Two side plates, each 2.5 mm thick, carry an exoskeleton's actuator anchor and sit on either side of a 13 mm slit lug that clamps a tube. The studs, two per lug and 20 mm apart, join plates and lug through reamed 6 mm holes, and must also draw the lug shut. As it grips a tube at the small end of its tolerance, the 18 mm stack closes by up to 1.1 mm at the studs. The actuator's 1,128 N reverses at every step and acts 52.5 mm from the middle of the pair, so one stud takes about 3.1 kN, shared between the two plates. The plates must not slip. Sweat may reach the studs. 40 a year.

Screws alone would let the plates creep under a reversing load, so the stud fits its holes and carries the force in shear. Its 5.98 mm outside slides into the reamed 6 mm holes.

An M4 thread runs right through, and a screw from each end pulls the plates and the lug together. The length is 16.8 mm, 1.2 mm less than the open stack. The lug can therefore close by its 1.1 mm before the screw heads reach the stud.

At the plates, the weakest section is the ring outside the thread, 15.5 mm². Each plate passes on about 1,570 N, so the shear is 101 MPa, without counting the screw inside. Stainless 303 takes that, resists occasional sweat and turns and taps cleanly from bar. Chamfers at both ends help it into the holes.

The part in build123d (millimetres):

```python
"""Cheek stud."""

from build123d import *

LEAD_IN = 0.3
PLAY = 0.04
STUD_D, STUD_L = 6, 16.8  # short enough to let the lug close on a tube that is 0.25 under size
UP = (0, 0, 1)
BASE = (Align.CENTER, Align.CENTER, Align.MIN)


def holes(mouths, way, d, depth):
    with Locations(*[Plane(mouth, z_dir=way) for mouth in mouths]):
        Cylinder(d / 2, depth, align=BASE, mode=Mode.SUBTRACT)


def step(d, z0, z1, lead=()):
    """One diameter of a turned piece; lead names the ends that are chamfered."""
    low, high = LEAD_IN * (z0 in lead), LEAD_IN * (z1 in lead)
    outline = [(0, z0), (d / 2 - low, z0), (d / 2, z0 + low), (d / 2, z1 - high), (d / 2 - high, z1), (0, z1)]
    with BuildSketch(Plane.XZ) as half:
        Polygon(*dict.fromkeys(outline), align=None)
    revolve(half.sketch, Axis.Z)


d = STUD_D
bore = 4
length = STUD_L

with BuildPart() as part:
    step(d - PLAY / 2, 0, length, [0, length])
    holes([(0, 0, 0)], UP, bore, length)

result = part.part
```
